Between a suction cup's aluminium plate and the lifted sheet there has to be a soft face that neither marks the sheet nor slides on a light oil film. The plate touches it with a rim from 67.5 to 74.5 mm radius and with six ribs, 4 mm wide, that run inward from the rim to a 36 mm radius, at 30°, 90° and so on. At -74 kPa they press with 1.9 kN in all.

Vacuum enters inside the rim and must also reach the skirt outside it while the cup is pressed flat. The skirt's heel closes round the plate's edge and hangs 3 mm below the plate's foot; grooves across the heel lead the vacuum on under the lip. The plate's foot stands 14 mm above the skirt's free lip, and the lip must touch the sheet well before this face does. One lifter uses eight, which makes 1,600 a year.

The part is flat, so it is cut from nitrile sheet on a steel-rule die, a cheap tool for 1,600 a year. Nitrile stands the oil. The grade is 70 Shore A, since rim and ribs offer only about 2,800 mm² and press with up to 0.7 MPa.

At 4 mm thick it leaves the free lip 10 mm ahead, so the skirt seals first. The ring is 145 mm across, 2 mm inside the plate's edge all round, and its 70 mm bore ends just inside the ribs' inner ends, so every rib is backed over its full length.

A plain ring would shut the vacuum in behind the rim. Six slots, 5 mm wide, start at a 55.5 mm radius, inside the rim, and run out through the edge. They lie at 0°, 60° and so on, midway between the ribs, so they cost no rib support.

The part in CadQuery (millimetres):

```python
"""Cup mat."""

import cadquery as cq

MAT_D, MAT_BORE, MAT_T = 145, 70, 4  # the plate's rim and ribs bear on the sheet through a rubber mat, at up to 0.7 MPa
MAT_SLOT_W, MAT_SLOT_FROM, MAT_SLOTS = 5, 58, 6  # slots in the mat and grooves in the heel lead the vacuum under the lip

slots = (
    cq.Workplane("XY")
    .polarArray(MAT_D / 2, 0, 360, MAT_SLOTS)
    .slot2D(MAT_D - 2 * MAT_SLOT_FROM + MAT_SLOT_W, MAT_SLOT_W)
    .extrude(MAT_T)
)

mat = (
    cq.Workplane("XY")
    .circle(MAT_D / 2)
    .circle(MAT_BORE / 2)
    .extrude(MAT_T)
    .cut(slots)
)

result = mat
```
